- Joins the shoulder and elbow reducers of a welding robot.
- Datum: shoulder axis at the turret's face; "out" is away from it, "up" along the arm.
- Shoulder output: 118 mm across, 40 mm out, eight M10 and an 8 mm pin hole on 88 mm.
- Elbow output: 590 mm up, 94 mm across, 70 mm out, eight M8 and an 8 mm pin hole on 66 mm.
- Peak torque: 1029 and 610 N m. Both need a grease drain.
- Rubber end stops, 36 mm across, 20 mm high: turret, radius 102 mm, at 225° and 284° from forward through up, for 90° back to 155° forward; elbow housing, 34 mm out, radius 86 mm, at 55° and 20°, for 175° up to 85° down.
- Cable guide: M5 screws 123 mm out, 42 mm back, 152, 320 and 488 mm up.
- Earth screw: M5, 123 mm out, 42 mm back, 236 mm up.
- Covers over the hubs' outer sides: at the shoulder on an M4 screw 33 mm behind the axis, at the elbow on an M10 cap in the drain. Small plate on the front of the elbow hub: two M3, 76 and 96 mm out.
- Zero pointers: turret, 88 mm forward of the shoulder axis and 4 mm below it, for the arm upright; elbow housing, radius 72 mm at 37.5°, for the forearm square to the arm.
- Keep it light. Spatter; 400 a year.

Low mass and 1029 N m call for a closed box. A cored sand casting in A356-T6 gives one without costly dies, and milling is kept to the joints and a few pads.

Midway the box is about 99 × 55 mm with 8 mm walls. Its section modulus is near 42,000 mm³ with rounded corners, so 1029 N m gives about 25 MPa. The core's 20 × 50 mm window lies near the middle of the outer wall, where bending stress is low.

Each hub centres on its reducer in a bore, 10 mm deep at the shoulder and 8 mm at the elbow. The flanges under the screws are 18 and 14 mm thick. Teardrop openings opposite let the core out and a driver in. A grease drain lies on each axis.

A cast lug beside each hub meets the rubber rings on 14 and 15 mm of their height. Bosses carry the guide, and two more pads support the casting while the hubs are machined.

The part in CadQuery (millimetres):

```python
"""Lower arm."""

import math
import cadquery as cq

ARM_LENGTH = 590
UP = (0, 0, 1)
AHEAD = (1, 0, 0)
LEFT = (0, 1, 0)
RIGHT = (0, -1, 0)
DRAFT, STOCK, LEAD_IN, EDGE_BREAK = 1.5, 3, 0.5, 0.5
PITCH = {3: 0.5, 4: 0.7, 5: 0.8}
CLEARANCE = {8: 9, 10: 11}
MARK_LENGTH, MARK_WIDTH, MARK_DEEP = 14, 2, 2  # a joint is at zero when its mark meets the pointer on the turret or the elbow housing
SLOPE = math.tan(math.radians(DRAFT))


def place(point, way):
    """A workplane at the point, with its normal along the way."""
    return cq.Workplane(cq.Plane(point, LEFT if way[0] else AHEAD, way))


def polar(radius, angle, centre=(0, 0)):
    return centre[0] + radius * math.cos(math.radians(angle)), centre[1] + radius * math.sin(math.radians(angle))


def on_side(points, y, way):
    """Side-view points (x, z) on a face that looks left or right."""
    return place((0, y, 0), way).pushPoints([(x, -way[1] * z) for x, z in points])


def drilled(face, d, depth):
    return face.circle(d / 2).extrude(-depth)


def tapped(face, d, depth):
    """Blind threads, with the tap drill's hole running on below them."""
    return drilled(face, d, depth).union(drilled(face, d - PITCH[d], depth + 2 * PITCH[d]))


def spun(face, profile):
    """Round bodies at the points of a face, from a half section (radius, height)."""
    body = cq.Workplane("XZ").polyline(profile).close().revolve(360, (0, 0), (0, 1)).val()
    return face.eachpoint(lambda at: body.moved(at), True)


def boss(face, d, length, edge=1.5):
    """Drafted bosses whose tops are at the points of a face; outer corners are broken by edge."""
    top, foot = d / 2, d / 2 + length * SLOPE
    lean, rise = edge * math.sin(math.radians(DRAFT)), edge * math.cos(math.radians(DRAFT))
    return spun(face, [(0, -length), (foot - edge, -length), (foot - lean, rise - length), (top + lean, -rise), (top - edge, 0), (0, 0)])


def side_outline(corners, y, inset=0.0):
    """The side-view outline at y of corners (x, z, radius), which run anticlockwise; inset moves every edge inward."""
    path = cq.Workplane("XZ", origin=(0, y, 0))
    for k, (before, corner, after) in enumerate(zip(corners[-1:] + corners[:-1], corners, corners[1:] + corners[:1])):
        here = cq.Vector(*corner[:2])
        come, go = (here - cq.Vector(*before[:2])).normalized(), (cq.Vector(*after[:2]) - here).normalized()
        turn = math.atan2(come.cross(go).z, come.dot(go))
        inward = cq.Vector(-come.y - go.y, come.x + go.x).normalized()
        here = here + inward * (inset / math.cos(turn / 2))
        radius = max(corner[2] - math.copysign(1, turn) * inset, 1)
        run, bulge = radius * abs(math.tan(turn / 2)), math.copysign(radius / math.cos(turn / 2) - radius, turn)
        start, end = here - come * run, here + go * run
        path = path.lineTo(start.x, start.y) if k else path.moveTo(start.x, start.y)
        path = path.threePointArc(here + inward * bulge, end)
    return path.close().val()


def side_prism(corners, *levels):
    """A body of the side-view outline through levels (y, inset)."""
    return cq.Solid.makeLoft([side_outline(corners, y, inset) for y, inset in levels], True)


def flowing_section(x, y0, y1, z0, z1, n, mid, slope):
    """A rounded outline across x: y0 to y1 wide at the parting mid, z0 to z1 high."""
    y, half, edges = (y0 + y1) / 2, (y1 - y0) / 2, []
    for high, power in zip((z1 - mid, z0 - mid), n):
        lean = min(slope * abs(high), 0.6 * half)
        turns = [k * math.pi / 400 for k in range(401)]
        rise = [abs(math.sin(t)) ** (2 / power) if 0 < k < 400 else 0 for k, t in enumerate(turns)]
        fine = [cq.Vector(x, y + (half - lean * r) * math.copysign(abs(math.cos(t)) ** (2 / power), math.cos(t)), mid + high * r) for t, r in zip(turns, rise)]
        run = [0]
        for a, b in zip(fine, fine[1:]):
            run.append(run[-1] + (b - a).Length)
        points = [fine[0]]
        for k in range(1, 12):
            s = run[-1] * k / 12
            i = sum(r <= s for r in run) - 1
            points.append(fine[i] + (fine[i + 1] - fine[i]) * ((s - run[i]) / (run[i + 1] - run[i])))
        points.append(fine[-1])
        ways = [cq.Vector(0, -lean, way * high).normalized() * (run[-1] / 12) for way in (1, -1)]
        edges.append(cq.Edge.makeSpline(points, tangents=ways, parameters=list(range(13)), scale=False))
    return cq.Wire.assembleEdges(edges)


def barrel_end(row, depth, mid):
    """Rows that close an end as a barrel about z."""
    x, y0, y1, z0, z1, *n = row
    y, rows = (y0 + y1) / 2, []
    for f in (0.12, 0.2, 0.3, 0.4, 0.5, 0.6, 0.7, 0.8, 0.87, 0.93, 0.97, 0.99, 1):
        high = 1 - (1 - f) ** 4 * 1.3
        rows.append((x + depth * (1 - math.sqrt(1 - f * f)), y + (y0 - y) * f, y + (y1 - y) * f, mid + (z0 - mid) * high, mid + (z1 - mid) * high, *n))
    return rows


def evened(rows, count=40):
    """Rows at even steps, on curves that pass through the given ones and never overshoot them."""
    steps = [math.hypot(b[0] - a[0], max(abs(v - u) for u, v in zip(a[1:5], b[1:5]))) for a, b in zip(rows, rows[1:])]
    rates = [[(v - u) / h for u, v in zip(a, b)] for a, b, h in zip(rows, rows[1:], steps)]
    slopes = [rates[0], *([2 * p * q / (p + q) if p * q > 0 else 0 for p, q in zip(a, b)] for a, b in zip(rates, rates[1:])), rates[-1]]
    out = []
    for i in range(count):
        s, k = i * sum(steps) / (count - 1), 0
        while k < len(steps) - 1 and s > steps[k]:
            s, k = s - steps[k], k + 1
        t, h = s / steps[k], steps[k]
        out.append([(1 + 2 * t) * (1 - t) ** 2 * a + t * (1 - t) ** 2 * h * p + t * t * (3 - 2 * t) * b + t * t * (t - 1) * h * q
                    for a, b, p, q in zip(rows[k], rows[k + 1], slopes[k], slopes[k + 1])])
    return out


def flowing(rows, mid, at, wall=0.0):
    """A smooth link through rows (x, y0, y1, z0, z1, n above, n below) that ends in two barrels; with a wall, the room inside it."""
    rows = [(x, y0 + wall, y1 - wall, z0 + wall, z1 - wall, *n) for x, y0, y1, z0, z1, *n in rows]
    first, last = (rows[0][2] - rows[0][1]) / 2, (rows[-1][2] - rows[-1][1]) / 2
    rows = evened(barrel_end((rows[0][0] - first, *rows[0][1:]), first, mid) + rows[1:-1] + barrel_end((rows[-1][0] + last, *rows[-1][1:]), -last, mid)[::-1])
    near = [(rows[max(k - 1, 0)], rows[min(k + 1, len(rows) - 1)]) for k in range(len(rows))]
    steep = [min(math.hypot(1, max(abs(b[1] - a[1]), abs(b[2] - a[2])) / (b[0] - a[0])), 4) for a, b in near]
    return cq.Solid.makeLoft([flowing_section(*r[:5], r[5:], mid, SLOPE * s).moved(cq.Location(at)) for r, s in zip(rows, steep)])


def teardrop(face, radius, tip, tip_radius):
    """An outline round a circle at the origin of a face and a smaller one at the tip."""
    way, spread = math.degrees(math.atan2(tip[1], tip[0])), math.degrees(math.acos((radius - tip_radius) / math.hypot(*tip)))
    big, small = (lambda a: polar(radius, way + a)), (lambda a: polar(tip_radius, way + a, tip))
    return (
        face.moveTo(*big(spread))
        .threePointArc(big(180), big(-spread))
        .lineTo(*small(-spread))
        .threePointArc(small(0), small(spread))
        .close()
        .val()
    )


REDUCER_2 = dict(out=118, face=40, out_circle=88, out_screw=10, out_screws=8, pin=8)
REDUCER_3 = dict(out=94, face=36, out_circle=66, out_screw=8, out_screws=8, pin=8)
SHOULDER_LUG = dict(inner=95, outer=118, angle=107, spread=32, top=-6)  # its cast top passes over the turret's cast side wall
ARM_ROWS = [  # along the arm, rear, front, outer side, inner side, fullness inside and outside
    (0, -85, 85, -121, -37, 6, 4), (55, -80, 77, -121, -39, 5.5, 4), (100, -74, 63, -121, -45, 5, 4), (170, -68, 44, -121, -57, 4.5, 4),
    (235, -66, 36, -121, -64, 4.5, 4), (350, -65, 34, -121, -66, 4.5, 4), (440, -64, 33, -121, -66, 4.5, 4), (505, -63, 46, -121, -67, 5, 4),
    (552, -66, 63, -121, -68, 5.5, 4), (ARM_LENGTH, -69, 69, -121, -68, 6, 4)]
ARM_PARTING, ARM_WALL, FLOOR_STOCK, DRAIN_BOSS = -88, 8, 2, 26
SHOULDER_HUB = dict(z=0, d=163, face=-30, recess=-45, floor=-58, pad=116, drop=(65, (-13, 122), 13))
ELBOW_HUB = dict(z=ARM_LENGTH, d=131, face=-62, recess=-75, floor=-84, pad=86, drop=(45, (-8, -88), 7))
COVER_SCREW = (-33, 0)
HUB_PLATE_SPAN = 20
HUB_PLATE_SEAT = (67.5, -86, ARM_LENGTH)
HUB_FLAT = -101
GUIDE_FOOT = -123
GUIDE_POSTS, RESTING_PADS = [(-42, z) for z in (152, 320, 488)], [(-15, z) for z in (210, 460)]  # the casting lies on both while its hubs are machined
ARM_BONDING = (-42, 236)  # the lower arm's earth screw, under the guide
CORE_WINDOW = [(-30, 340, 8), (-10, 340, 8), (-10, 390, 8), (-30, 390, 8)]  # holds the core, under the guide
ELBOW_LUG, ELBOW_ZERO = dict(inner=73, outer=94, angle=-97.5, spread=38, top=-39), 37.5
SHOULDER_MARK = (SHOULDER_HUB["d"] / 2 - 4, -4)
ELBOW_MARK = polar(ELBOW_HUB["d"] / 2 - 4, ELBOW_ZERO, (0, ARM_LENGTH))
NECK_SIDES = (-34, 24)
ARM_PLANE = cq.Plane((0, 0, 0), UP, LEFT)


def hub_place(hub, y, way):
    return place((0, y, hub["z"]), way)


def hub_d(hub):
    """A hub's diameter at its machined face."""
    return hub["d"] + 2 * STOCK * SLOPE


def drop_face(hub, y, inset=0.0):
    """The teardrop opening over a hub of the lower arm."""
    radius, tip, tip_radius = hub["drop"]
    return teardrop(hub_place(hub, y, RIGHT), radius - inset, tip, tip_radius - inset)


def stop_lug(hub, lug, inner, top):
    """A cast sector beside a hub, from the arm's parting up to y = top."""
    centre = (0, hub["z"])
    angles = [(lug["angle"] + side * lug["spread"] / 2, radius) for side, radius in ((-1, 5), (0, 40), (1, 5))]
    corners = [(*polar(lug["outer"], a, centre), r) for a, r in angles] + [(*polar(inner, a, centre), r) for a, r in angles[::-1]]
    return side_prism(corners, (ARM_PARTING + 8, (ARM_PARTING + 8 - top) * SLOPE), (top, 0))


ARM_LUGS = (SHOULDER_HUB, SHOULDER_LUG), (ELBOW_HUB, ELBOW_LUG)


def arm_skin():
    skin = cq.Workplane(obj=flowing(ARM_ROWS, ARM_PARTING, ARM_PLANE))
    for hub in (SHOULDER_HUB, ELBOW_HUB):
        skin = skin.union(boss(hub_place(hub, hub["face"] + STOCK, LEFT), hub["d"], hub["face"] + STOCK - ARM_PARTING))
        skin = skin.cut(boss(hub_place(hub, hub["recess"], RIGHT), DRAIN_BOSS, 24))
    for hub, lug in ARM_LUGS:
        skin = skin.union(stop_lug(hub, lug, lug["inner"], lug["top"]))
        tie = dict(lug, outer=lug["outer"] - 5, spread=lug["spread"] - 12)
        skin = skin.union(stop_lug(hub, tie, hub["d"] / 2 - 6, hub["face"] - 2))  # ties it to the hub
    return skin.union(boss(on_side([*GUIDE_POSTS, *RESTING_PADS, ARM_BONDING], GUIDE_FOOT - 2, RIGHT), 17, 30))


def arm_room():
    """The core: the hollow of the arm less its two flanges and its bosses, with the ways out."""
    room = cq.Workplane(obj=flowing(ARM_ROWS, ARM_PARTING, ARM_PLANE, ARM_WALL))
    for hub in (SHOULDER_HUB, ELBOW_HUB):
        room = room.cut(boss(hub_place(hub, hub["floor"] - FLOOR_STOCK, RIGHT), hub["d"] + 20, 40))
    for hub, lug in ARM_LUGS:
        middle = polar((lug["inner"] + lug["outer"]) / 2, lug["angle"], (0, hub["z"]))
        room = room.cut(boss(on_side([middle], hub["floor"], RIGHT), 40, 24))
    room = room.cut(boss(on_side([*GUIDE_POSTS, ARM_BONDING], GUIDE_FOOT + 22, LEFT), 16, 30))
    for hub in (SHOULDER_HUB, ELBOW_HUB):
        room = room.union(cq.Solid.makeLoft([drop_face(hub, -100), drop_face(hub, -146, 46 * SLOPE)], True))
    return room.union(side_prism(CORE_WINDOW, (-100, 0), (-146, 46 * SLOPE)))


def hub_turning(hub, bore, depth):
    """What is turned off a hub: its face, the broken rim, and a seat with a lead-in at its mouth."""
    inner, outer = hub_d(hub) / 2 - EDGE_BREAK, hub_d(hub) / 2 + 2 * EDGE_BREAK
    return spun(hub_place(hub, hub["face"], LEFT), [
        (0, -depth), (bore / 2, -depth), (bore / 2, -LEAD_IN), (bore / 2 + LEAD_IN, 0),
        (inner, 0), (outer, inner - outer), (outer, 0),
        (hub["d"] / 2 + 3, 0), (hub["d"] / 2 + 3, 5), (0, 5)])


arm = arm_skin().cut(arm_room())

for hub, unit, seat in ((SHOULDER_HUB, REDUCER_2, 0), (ELBOW_HUB, REDUCER_3, NECK_SIDES[0])):
    floor = hub_place(hub, hub["floor"], RIGHT)
    output_holes = floor.polarArray(unit["out_circle"] / 2, 180 / unit["out_screws"], 360, unit["out_screws"])
    output_pin = hub_place(hub, seat - unit["face"], LEFT).pushPoints([(unit["out_circle"] / 2, 0)])
    arm = (
        arm.cut(hub_turning(hub, unit["out"], hub["face"] - seat + unit["face"]))
        .cut(floor.circle(hub["pad"] / 2).circle(DRAIN_BOSS / 2).extrude(4))
        .cut(drilled(output_holes, CLEARANCE[unit["out_screw"]], 25))
        .cut(drilled(hub_place(hub, hub["floor"] - FLOOR_STOCK, RIGHT), 10, 25))  # grease drain
        .cut(drilled(output_pin, unit["pin"], 20))
    )

# Zero marks
for hub, mark, angle in ((SHOULDER_HUB, SHOULDER_MARK, 0), (ELBOW_HUB, ELBOW_MARK, -ELBOW_ZERO)):
    arm = arm.cut(on_side([mark], hub["face"] - MARK_DEEP, LEFT).slot2D(MARK_LENGTH, MARK_WIDTH, angle).extrude(MARK_DEEP + 1))

# Flat and threads for the hub plate
hub_flat = (
    place((HUB_PLATE_SEAT[0] + 11, HUB_FLAT, ARM_LENGTH), LEFT)
    .rect(22, 52)
    .extrude(ELBOW_HUB["face"] - HUB_FLAT)
    .edges("|Y")
    .fillet(10.5)
)
hub_plate_holes = place(HUB_PLATE_SEAT, AHEAD).pushPoints([(-HUB_PLATE_SPAN / 2, 0), (HUB_PLATE_SPAN / 2, 0)])
arm = arm.cut(hub_flat).cut(tapped(hub_plate_holes, 3, 9))

# Cover screw, guide posts, resting pads and earth screw
arm = (
    arm.cut(tapped(on_side([COVER_SCREW], SHOULDER_HUB["floor"], RIGHT), 4, 10))
    .cut(on_side([*GUIDE_POSTS, *RESTING_PADS, ARM_BONDING], GUIDE_FOOT, RIGHT).circle(22 / 2).extrude(4))
    .cut(tapped(on_side([*GUIDE_POSTS, ARM_BONDING], GUIDE_FOOT, RIGHT), 5, 14))
)

result = arm
```
